Thirty vacuum vessels a year are needed, each to pump down to 0.005 mbar and to coat one 150 mm wafer with its walls evenly at 150 °C. From an origin on the vertical axis at mid-height of the loading way, x forward, the wafer's 160 mm disc enters from the front between z −9 and 5; a flat door of 236 × 80 mm closes at x 146 on an O-ring of 139 × 3.5 mm; a lid of 236 mm with a spigot of 189.5 × 14 mm sits at z 45 on eight M6 screws on 220 mm, under 3.2 kN of air pressure; and a pump flange of 37 mm bore joins at z −45 by four M5 screws on 66 mm. The vessel stands on four M6 screws at x ±102, y ±52 and on 6 mm dowels at x 125 and −100, its door end must keep its place as it warms, and its four heaters of 10 × 200 mm draw out to the right as seen from the front, toward +y, each held by an M4 screw 12 mm nearer to mid-height. The lid seals on an O-ring of 198 × 3.5 mm in the vessel, and the pump flange brings its own. A heat shield stands on the bore's floor on three M3 screws on 120 mm. The rear face takes an M6 thermocouple at y 70, an M4 thermal cut-out at y 30 and an M4 earth screw at y −30, all at z 0.

Even heat and three tight seals suit one block of 6061-T6, milled from solid. Aluminium spreads the heat of four heaters, and there is no weld to leak or to warp a seal face.

- **Way in:** the bore is 190 mm. The slit of 176 × 30 mm clears the disc by 8 mm at each side, 10 above and 6 below.
- **Seals:** grooves 2.7 mm deep squeeze a 3.5 mm cord by 23 %. Six nibs narrow the door's groove from 4.5 to 3.2 mm and pinch the ring, so that it doesn't leave with the door.
- **Heaters:** two bores lie behind the 190 mm one and two above and below the slit, each with 7 mm of wall to the vacuum.
- **Floor:** it is 18 mm thick, so M5 holes drilled 13.6 mm deep don't pierce it.
- **Growth:** 225 mm between dowels × 23.6×10⁻⁶ × 130 K = 0.7 mm. The front dowel has a round hole and the rear one a slot.

The part in CadQuery (millimetres):

```python
"""Chamber. Its heaters draw out to the right as seen from the front, toward +y."""

from math import copysign, cos, radians, sin
import cadquery as cq

PITCH = {3: 0.5, 4: 0.7, 5: 0.8, 6: 1}
TAP_DRILL = {3: 2.5, 4: 3.3, 5: 4.2, 6: 5}
DOWEL_PLAY = 0.1
CHAMBER_BACK, CHAMBER_FRONT, CHAMBER_W, CHAMBER_H = 120, 146, 240, 90
BORE_D, BORE_FLOOR = 190, -27
SLIT_W, SLIT_H, SLIT_R, CHAMBER_EDGE = 176, 30, 11, 1
DOOR_RING = (196, 50, 20, 3.5)  # width, height and corner of the cord's centre line; cord
DOOR_GROOVE = (-1.65, 2.85)  # its walls, from that line: the ring is stretched over the inner one
DOOR_NIB, DOOR_NIBS = (1.3, 3, 9, 2), (-52, 0, 52)  # height, flat, foot and blend of a nib that pinches the cord; their places
LID_RING = (198, 3.5)
WALL_HEATER_D = 10
WALL_HEATER_L = 200
HEATER_PLAY = 0.1
HEATER_END_ROOM = 2
HEATER_TAB = 12
CHAMBER_DOWEL, CHAMBER_DOWEL_X, DOWEL_DEPTH, DOWEL_SLOT_L = (6, 24), (125, -100), 10, 10  # a hole by the door, a slot at the rear
THREAD_L = {"lid": 14, "chamber": 17, "spool": 12, "heat shield": 9, "thermocouple": 12, "thermostat": 8,
            "earth": 8, "heater": 9}  # blind threads, by what is screwed there
PIPE_BORE = 37
MIDDLE = ((0, 0),)


def both(size, about=0):
    return about - size, about + size


def grid(xs, ys):
    """Every combination of the coordinates."""
    return [(x, y) for x in xs for y in ys]


def polar(radius, angle):
    return radius * cos(radians(angle)), radius * sin(radians(angle))


def circle(d, count, start=0):
    return [polar(d / 2, start + 360 * k / count) for k in range(count)]


CHAMBER_FEET = grid(both(102), both(52))
LID_BOLTS = circle(220, 8, 22.5)
SPOOL_BOLTS = circle(66, 4, 45)
SHIELD_POSTS = circle(120, 3)
WALL_HEATERS = grid([-107], both(17)) + grid([114], both(27))  # x and z: behind the bore, and under and over the slit
HEATER_SCREWS = [(x, z - copysign(HEATER_TAB, z)) for x, z in WALL_HEATERS]
WALL_SENSOR = (70, 0)
THERMOSTAT = (30, 0)
CHAMBER_EARTH = (-30, 0)


def rod(d, z0, z1, at=MIDDLE, on="XY"):
    return cq.Workplane(on).workplane(offset=z0).pushPoints(at).circle(d / 2).extrude(z1 - z0)


def tap(d, mouth, end, at=MIDDLE, on="XY"):
    """Blind threads, drilled two pitches deeper than they are tapped."""
    deeper = end + 2 * PITCH[d] * (1 if end > mouth else -1)
    return rod(d, mouth, end, at, on).union(rod(TAP_DRILL[d], end, deeper, at, on))


def slab(w, h, corner, x0, x1):
    """A plate with rounded corners, square to X."""
    return cq.Workplane("YZ", origin=(x0, 0, 0)).rect(w, h).extrude(x1 - x0).edges("|X").fillet(corner)


def groove_depth(cord):
    """Squeezes a face seal by about 23%."""
    return round(0.77 * cord, 1)


def groove_walls(ring):
    bore, cord = ring
    return bore, bore + 2 * round(1.3 * cord, 1)


def door_ring_line(grow=0):
    """Width, height and corner of a line that runs round the door seal, so far outside its middle."""
    return DOOR_RING[0] + 2 * grow, DOOR_RING[1] + 2 * grow, DOOR_RING[2] + grow


def door_groove():
    """The door seal's groove, with the nibs that keep the ring in when the door leaves it."""
    (w, h, corner), (proud, flat, foot, radius) = door_ring_line(DOOR_GROOVE[1]), DOOR_NIB
    nib = (-foot / 2, 0), (-flat / 2, proud), (flat / 2, proud), (foot / 2, 0)
    lower = [(-w / 2, -h / 2), *[(y + u, v - h / 2) for y in DOOR_NIBS for u, v in nib], (w / 2, -h / 2)]
    floor = CHAMBER_FRONT - groove_depth(DOOR_RING[3])
    reach = DOOR_NIBS[-1] + foot
    nibs = cq.selectors.BoxSelector((floor - 1, -reach, -h), (CHAMBER_FRONT + 1, reach, h))
    outer = (
        cq.Workplane("YZ", origin=(floor, 0, 0))
        .polyline(lower + [(-y, -z) for y, z in lower])
        .close()
        .extrude(CHAMBER_FRONT - floor)
        .edges("|X").edges("<Y or >Y").fillet(corner)
        .edges("|X").edges(nibs).fillet(radius)
    )
    return outer.cut(slab(*door_ring_line(DOOR_GROOVE[0]), floor, CHAMBER_FRONT))


top, half = CHAMBER_H / 2, CHAMBER_W / 2
pin, (hole_x, slot_x) = CHAMBER_DOWEL[0] + DOWEL_PLAY, CHAMBER_DOWEL_X
ring_bore, ring_outside = groove_walls(LID_RING)

lid_groove = (
    cq.Workplane("XY", origin=(0, 0, top))
    .circle(ring_outside / 2)
    .circle(ring_bore / 2)
    .extrude(-groove_depth(LID_RING[1]))
)
# the hot block grows to the rear
dowel_slot = cq.Workplane("XY", origin=(slot_x, 0, -top)).slot2D(DOWEL_SLOT_L, pin).extrude(DOWEL_DEPTH)

part = (
    cq.Workplane("XY")
    .box(CHAMBER_BACK + CHAMBER_FRONT, CHAMBER_W, CHAMBER_H)
    .translate(((CHAMBER_FRONT - CHAMBER_BACK) / 2, 0, 0))
    .edges()
    .chamfer(CHAMBER_EDGE)
    .cut(door_groove())
    .cut(rod(BORE_D, BORE_FLOOR, top))
    .cut(slab(SLIT_W, SLIT_H, SLIT_R, 0, CHAMBER_FRONT))
    .cut(rod(PIPE_BORE, -top, BORE_FLOOR))
    .cut(lid_groove)
    .cut(tap(6, top, top - THREAD_L["lid"], LID_BOLTS))
    .cut(tap(6, -top, THREAD_L["chamber"] - top, CHAMBER_FEET))
    .cut(tap(5, -top, THREAD_L["spool"] - top, SPOOL_BOLTS))
    .cut(tap(3, BORE_FLOOR, BORE_FLOOR - THREAD_L["heat shield"], SHIELD_POSTS))
    .cut(rod(pin, -top, DOWEL_DEPTH - top, [(hole_x, 0)]))
    .cut(dowel_slot)
    .cut(rod(WALL_HEATER_D + HEATER_PLAY, -half, WALL_HEATER_L + HEATER_END_ROOM - half, WALL_HEATERS, "XZ"))
    .cut(tap(4, -half, THREAD_L["heater"] - half, HEATER_SCREWS, "XZ"))
    .cut(tap(6, -CHAMBER_BACK, THREAD_L["thermocouple"] - CHAMBER_BACK, [WALL_SENSOR], "YZ"))
    .cut(tap(4, -CHAMBER_BACK, THREAD_L["thermostat"] - CHAMBER_BACK, [THERMOSTAT], "YZ"))
    .cut(tap(4, -CHAMBER_BACK, THREAD_L["earth"] - CHAMBER_BACK, [CHAMBER_EARTH], "YZ"))
)

result = part
```
